This is the curved side wall of a blower housing, standing between a floor and a top plate 94 mm apart. The wheel is 160 mm across and turns clockwise seen from above; from its axis (x right, y back), the air must leave forward through an opening 76 mm wide centred on x = 93.5, in the plane y = −126.3, and the cabinet's wall limits the housing to x = 143 on the right. It should be quiet at 144 m³/h, and our rolls need a radius of at least eight sheet thicknesses. Five hundred a year.

The wall has to open steadily from the tongue to the outlet. Two arcs come close to a true spiral and are easy to set on the rolls: 95 mm inside radius from the tongue round to the left, then 121 mm round the back, with a straight run to the mouth.

The gap to the wheel is 11 mm at the tongue, 29 mm at the left and 53 mm at the right. Bringing the tongue closer would raise the blade tone. The mouth is 80 mm wide, just over the 76 mm opening, and the outside reaches x = 134.

It is one strip of 1.2 mm DC01, 94 mm high, laser cut, rolled and welded to both plates. The tongue's 10 mm radius is 8.3 thicknesses, so the rolls can form it too.

The part in FreeCAD (millimetres):

```python
"""Scroll wrapper."""

import FreeCAD as App
import Part
from FreeCAD import Vector
from math import cos, radians, sin

SKIN = 1.2
THICK = 2
BODY = 320
INSIDE = BODY - 2 * SKIN
OUTLET_GAP = 5.5
FAN = (15, -25)
SCROLL_H = 94
SCROLL_X, SCROLL_R1, SCROLL_R2, TONGUE_R, TONGUE_ANGLE, SCROLL_FLAT = 133, 121, 95, 10, 120, 3
MOUTH_Y = -INSIDE / 2 + OUTLET_GAP + THICK - FAN[1]


def polar(centre, radius, angle):
    """Point at a radius and an angle in degrees about a centre."""
    return centre + Vector(radius * cos(radians(angle)), radius * sin(radians(angle)), 0)


def scroll_section():
    """A two-centre spiral from the outlet's far side round to the tongue, and back out to the mouth."""
    a = radians(TONGUE_ANGLE)
    tongue_y = -SCROLL_FLAT * (1 + cos(a)) - (SCROLL_R2 + TONGUE_R + SKIN) * sin(a)
    c1 = Vector(SCROLL_X - SCROLL_R1, 0, 0)
    c2 = Vector(c1.x - SCROLL_R1 + SCROLL_R2, -SCROLL_FLAT, 0)
    tongue_x = c2.x + SCROLL_FLAT * sin(a) - (SCROLL_R2 + TONGUE_R + SKIN) * cos(a)
    tongue = Vector(tongue_x, tongue_y, 0)
    end = 180 + TONGUE_ANGLE
    middle = 180 + TONGUE_ANGLE / 2

    # one point ends a line, two are the middle and the end of an arc
    start = Vector(SCROLL_X + SKIN, MOUTH_Y, 0)
    steps = [
        # outer face, from the mouth round to the tongue
        [Vector(SCROLL_X + SKIN, 0, 0)],
        [polar(c1, SCROLL_R1 + SKIN, 90), polar(c1, SCROLL_R1 + SKIN, 180)],
        [polar(c2, SCROLL_R2 + SKIN, 180)],
        [polar(c2, SCROLL_R2 + SKIN, middle), polar(c2, SCROLL_R2 + SKIN, end)],
        [polar(tongue, TONGUE_R, TONGUE_ANGLE)],
        [polar(tongue, TONGUE_R, TONGUE_ANGLE / 2), polar(tongue, TONGUE_R, 0)],
        [Vector(tongue_x + TONGUE_R, MOUTH_Y, 0)],
        # inner face, back again
        [Vector(tongue_x + TONGUE_R + SKIN, MOUTH_Y, 0)],
        [Vector(tongue_x + TONGUE_R + SKIN, tongue_y, 0)],
        [polar(tongue, TONGUE_R + SKIN, TONGUE_ANGLE / 2), polar(tongue, TONGUE_R + SKIN, TONGUE_ANGLE)],
        [polar(c2, SCROLL_R2, end)],
        [polar(c2, SCROLL_R2, middle), polar(c2, SCROLL_R2, 180)],
        [polar(c1, SCROLL_R1, 180)],
        [polar(c1, SCROLL_R1, 90), polar(c1, SCROLL_R1, 0)],
        [Vector(SCROLL_X, MOUTH_Y, 0)],
        [start],
    ]

    edges = []
    here = start
    for points in steps:
        curve = Part.LineSegment if len(points) == 1 else Part.Arc
        edges.append(curve(here, *points).toShape())
        here = points[-1]
    return Part.Face(Part.Wire(edges))


wrapper = scroll_section().extrude(Vector(0, 0, SCROLL_H))

result = wrapper
Part.show(result)
```
